A toy tank drives its tracks by friction from large rubber-tyred wheels. We need the tyre, 80,000 a year. Depths run inwards from the hub's face.

The plastic hub has a face 28.6 mm in diameter and 2 mm thick, with a 29.6 mm bead on its rear 0.8 mm. Behind it the rim is 26.6 mm for 2.5 mm, then tapers to 26.2 mm at 15 mm deep. Three keys, 1.2 mm wide and 0.5 mm proud, stand on the first 2.5 mm of the rim.

The track loop is made for a 41 mm wheel and is centred 9 mm deep. Guide lugs inside it leave 14.6 mm between them at the tread and lean apart inwards to 16.1 mm. The track presses on the wheel with about 5 N and may pull 4 N at a stall. The hull wall is 21 mm deep. Pupils fit the tyre by hand.

Friction and a snap fit both call for rubber; I press the tyre in natural rubber. Its 25.8 mm bore stretches 3 % on the rim. A groove snaps over the hub's bead and three keyways stop it creeping, so no glue is needed.

The tread is 14 mm wide, which leaves 0.3 mm to the track's lugs on each side. A sloping outer shoulder, from 41 down to 33 mm in diameter over 1.5 mm, matches the lean of the lugs and brings the full width to 15.5 mm.

A solid tyre would waste rubber and cure slowly. Behind the front web it is hollow: a 1.6 mm tread wall on twelve 1 mm ribs that stand on the rim. The hollow opens towards the hull, so the mould's core draws straight out and nothing shows.

Eighteen grooves, 3 mm wide and 0.6 mm deep, cross the tread and notch the shoulder. They leave 1 mm of wall beneath.

The model, in FreeCAD:

```python
"""End tyre."""

import math
import FreeCAD as App
import Part
from FreeCAD import Vector

DRAFT = 1
END_TYRE_D = 41
END_TYRE_W = 15.5
END_HUB = dict(face=28.6, rim=26.6)
HUB_FACE_T = 2
HUB_PROUD, TYRE_GRIP = 0.5, 0.8  # the tyre is stretched 3 % on its rim
BEAD_H, BEAD_T = 0.5, 0.8  # bead round the hub's face that the tyre snaps over
TYRE_SEAT = 2.5  # straight band of the rim that grips the tyre
TYRE_KEYS, TYRE_KEY = 3, (1.2, 1.2, TYRE_SEAT)  # keys on that band that drive the tyre
TREAD_LUGS, SHOULDER_D, SHOULDER_H, TREAD_GROOVE, SHOULDER_NOTCH = 18, 33, 1.5, (3, 0.6), 2
END_POCKETS = 12
TYRE_WALL = 1.6
TYRE_RIB = 1


def lean(depth):
    """How far a moulded wall of this depth leans."""
    return depth * math.tan(math.radians(DRAFT))


def profile(points, y=0):
    """A face through (x, z) points, square to the y axis."""
    corners = [Vector(x, y, z) for x, z in points]
    return Part.Face(Part.makePolygon(corners + corners[:1]))


def polar(shape, count, start=0, span=360):
    """Copies of a shape, spread round the z axis."""
    return [shape.rotated(Vector(0, 0, 0), Vector(0, 0, 1), start + i * span / count) for i in range(count)]


def plain_tyre(hub, diameter, width, shoulder_d, shoulder_h, pockets):
    """A tyre without tread: recessed for its hub's face, bead and keys."""
    bore, seat = (hub["rim"] - TYRE_GRIP) / 2, hub["face"] / 2
    band = HUB_FACE_T + TYRE_SEAT
    front, back = -HUB_PROUD, -HUB_PROUD - width
    section = profile([(bore, -HUB_FACE_T), (bore, -band), (bore - lean(-back - band), back),
                       (diameter / 2, back), (diameter / 2, front - shoulder_h), (shoulder_d / 2, front), (seat, front),
                       (seat, BEAD_T - HUB_FACE_T), (seat + BEAD_H, BEAD_T - HUB_FACE_T), (seat + BEAD_H, -HUB_FACE_T)])
    tyre = section.revolve(Vector(0, 0, 0), Vector(0, 0, 1), 360)

    key_x, key_y, key_z = TYRE_KEY
    key = Part.makeBox(key_x, key_y, key_z,
                       Vector(hub["rim"] / 2 - 0.1 - key_x / 2, -key_y / 2, -HUB_FACE_T - key_z))
    tyre = tyre.cut(polar(key, TYRE_KEYS)).removeSplitter()

    # hollow from the inner side, with ribs that stand on the rim
    hollow = Part.makeCylinder(diameter / 2 - TYRE_WALL, width, Vector(0, 0, -band - width))
    rib = Part.makeBox(diameter, TYRE_RIB, width, Vector(-diameter / 2, -TYRE_RIB / 2, -band - width))
    hollow = hollow.cut(polar(rib, pockets // 2, 180 / pockets, 180))
    return tyre.cut(hollow.Solids).removeSplitter()


radius, (groove_w, groove_depth) = END_TYRE_D / 2, TREAD_GROOVE
groove = profile([(SHOULDER_D / 2, 0), (SHOULDER_D / 2, -SHOULDER_NOTCH), (radius - groove_depth, -2 * SHOULDER_NOTCH),
                  (radius - groove_depth, -END_TYRE_W - 1), (radius + 1, -END_TYRE_W - 1), (radius + 1, 0)],
                 -groove_w / 2).extrude(Vector(0, groove_w, 0))
tyre = plain_tyre(END_HUB, END_TYRE_D, END_TYRE_W, SHOULDER_D, SHOULDER_H, END_POCKETS)
tyre = tyre.cut(polar(groove, TREAD_LUGS)).removeSplitter()

result = tyre
Part.show(result)
```
